The front of a welding robot's wrist needs closing round its turning tool flange. The part must hold the flange's bearing in, and carry a seal that keeps grease in and spatter out.

Datum: the flange axis, on the bearing's front face; x across, y up. The housing behind measures x = −54 to 53, y = ±65, with corners rounded to 28 mm and one, at −x +y, to 48 mm. The bearing's fixed outer ring is 90 mm across and stands 0.1 mm proud of the housing. The housing has M4 threads on a 56 mm radius at 45, 90, 135, 225, 270 and 315°. The flange is 70 mm across, its sealing track ends 8 mm out, and the tool starts 12 mm out. The lip seal is 70 × 80 × 5 mm.

Mastering needs a 5 mm reamed blind hole at 15°, on a radius of 47 mm. Peak tilting moment is at most 100 N m. Mass matters out here. 400 a year.

This is a flat cover at the end of a long arm, so I cut it by laser from 8 mm 6061-T6 plate, then mill the seal's seat and the screw holes and paint it. Eight millimetres matches the sealing track and leaves 4 mm to the tool.

The seat is a plain 80 mm bore right through. The plate outside it overlaps the 90 mm bearing ring by 5 mm all round. Because that ring stands 0.1 mm proud, the screws clamp the ring before the plate meets the housing. The seal is pressed in from the front, nearly flush.

A moment of 100 N m loads the outer screws with about 100 000 × 39.6 / 6272 = 630 N each, small beside an M4's preload. The heads sink into counterbores 4.5 mm deep, so nothing stands toward the turning tool, and 3.5 mm of plate stays under them.

The outline follows the housing. The mastering hole is 4.5 mm deep and keeps 4.5 mm of wall to the seal's bore.

CAD program (CadQuery, mm):

```python
"""Wrist cap."""

import math
import cadquery as cq

LEAD_IN = 0.5  # chamfer at seats, spigots and shaft ends
CLEAR = {4: 4.5}  # ISO 273, medium
DRILL_POINT = 140
SEAL_6_OUTSIDE = 80
ZERO_D = 5  # reamed holes on both sides of each joint take a mastering pin or a two-pin gauge
ZERO_DRILL_DEPTH = 4.5 + 1
HOUSING_R = 65
HOUSING_HALF = 54
CAP_T = 8
FAR_CHEEK_Y = 54
TOOL_DOWEL = (1, 60, 15)
CAP_SCREW_R, CAP_SCREW_ANGLES, ZERO_6_R = 56, (45, 90, 135, 225, 270, 315), 47


def polar(radius, angles):
    return [(radius * math.cos(math.radians(a)), radius * math.sin(math.radians(a))) for a in angles]


CAP_POINTS = polar(CAP_SCREW_R, CAP_SCREW_ANGLES)

# plate with the seal seat
plate = (
    cq.Workplane("XY")
    .moveTo((FAR_CHEEK_Y - 1 - HOUSING_HALF) / 2, 0)
    .rect(FAR_CHEEK_Y - 1 + HOUSING_HALF, 2 * HOUSING_R)
    .extrude(CAP_T)
    .faces(">Z")
    .workplane(origin=(0, 0, CAP_T))
    .hole(SEAL_6_OUTSIDE)
    .faces(">Z")
    .edges("%CIRCLE")
    .chamfer(LEAD_IN)
)

# housing outline
plate = plate.edges("|Z and (>X or <Y)").fillet(28)
plate = plate.edges("|Z and <X and >Y").fillet(48)

# screws
plate = (
    plate.faces(">Z")
    .workplane(origin=(0, 0, CAP_T))
    .pushPoints(CAP_POINTS)
    .cboreHole(CLEAR[4], 8, 4.5)
)

# zero hole of axis 6, lines up with the tool's dowel
zero_x, zero_y = polar(ZERO_6_R, [TOOL_DOWEL[2]])[0]
zero_floor = CAP_T - ZERO_DRILL_DEPTH
zero_tip = zero_floor - ZERO_D / 2 / math.tan(math.radians(DRILL_POINT / 2))
zero_hole = (
    cq.Workplane("XZ")
    .polyline([(0, CAP_T + 1), (ZERO_D / 2, CAP_T + 1), (ZERO_D / 2, zero_floor), (0, zero_tip)])
    .close()
    .revolve(360, (0, 0), (0, 1))
    .translate((zero_x, zero_y, 0))
)

result = plate.cut(zero_hole)
```
